An actuator tilts a fan by pushing on a pin under the fan's steel cradle. Two equal lugs, one on each side of the actuator's eye, hold the pin. 120 lugs a year.

With the pin's axis as origin, x along the air jet and y up:
- The pin is 10 mm in diameter.
- The cradle's flat front face stands at x = -30 and reaches down to y = 7. The lug is joined to it there.
- A round flange on that face begins 56 above the pin.
- The actuator pushes or pulls with 2000 N, shared by both lugs, at 33° to 54° above the jet as the fan tilts.
- Rain, spray and soot.

Each lug takes 1000 N. The face ends above the pin, so the lug must lean down and forward from its weld. I weld it from y = 13 to 51: that stays 6 mm off the face's lower edge and 5 mm under the flange.

The weld's middle is 30 mm behind and 32 mm above the pin. Over the whole tilt range the load makes up to 44 N m there. A section 38 mm long and 6.35 mm thick sees 44,000 / 1528 = 29 MPa from bending, little for S235.

Round the pin the lug has a 14 mm radius with a 10.2 mm hole, which leaves 8.9 mm of metal. The pin presses on it with 16 MPa. The outline is straight between these places, with a 6 mm radius at the upper corner. It is flat, so it is laser cut, then welded to the cradle and painted with it.

The model, in build123d:

```python
"""Cradle lug."""

from functools import cache
from math import acos, atan2, cos, degrees, dist, radians, sin
from build123d import *

T6 = 6.35


def polar(radius, angle, centre=(0, 0)):
    return (centre[0] + radius * cos(radians(angle)), centre[1] + radius * sin(radians(angle)))


def bearing_to(a, b):
    return degrees(atan2(b[1] - a[1], b[0] - a[0]))


ACTUATOR_HEAD = (-113, 90)
A_WEB = 60


def tangents(circles):
    """Direction of the outward normal of each straight that runs from one circle to the next."""
    return [bearing_to(a, b) - degrees(acos((a[2] - b[2]) / dist(a[:2], b[:2]))) for a, b in zip(circles, circles[1:] + circles[:1])]


def wrapped(*circles):
    """The face inside a band laid anticlockwise round circles (x, y, radius); a negative radius is a hollow, 0 a corner."""
    normals, edges = tangents(circles), []
    for k, (x, y, r) in enumerate(circles):
        before, after, following = normals[k - 1], normals[k], circles[(k + 1) % len(circles)]
        sweep = (after - before) % 360 if r > 0 else -((before - after) % 360)
        if r:
            edges.append(Edge.make_three_point_arc(*(polar(r, before + sweep * f, (x, y)) for f in (0, 0.5, 1))))
        edges.append(Edge.make_line(polar(r, after, (x, y)), polar(following[2], after, following)))
    return Face(Wire(edges))


@cache
def make_cradle_lug():
    """x along the jet, y up, the actuator's pin at the origin."""
    web, drop = A_WEB - ACTUATOR_HEAD[1], -ACTUATOR_HEAD[0]
    with BuildPart() as lug:
        with BuildSketch():
            add(wrapped((web, drop - 62, 0), (web, drop - 100, 0), (0, 0, 14), (web + 14, drop - 68, 6)))
            Circle(5.1, mode=Mode.SUBTRACT)
        extrude(amount=T6 / 2, both=True)
    return lug.part


result = make_cradle_lug()
```
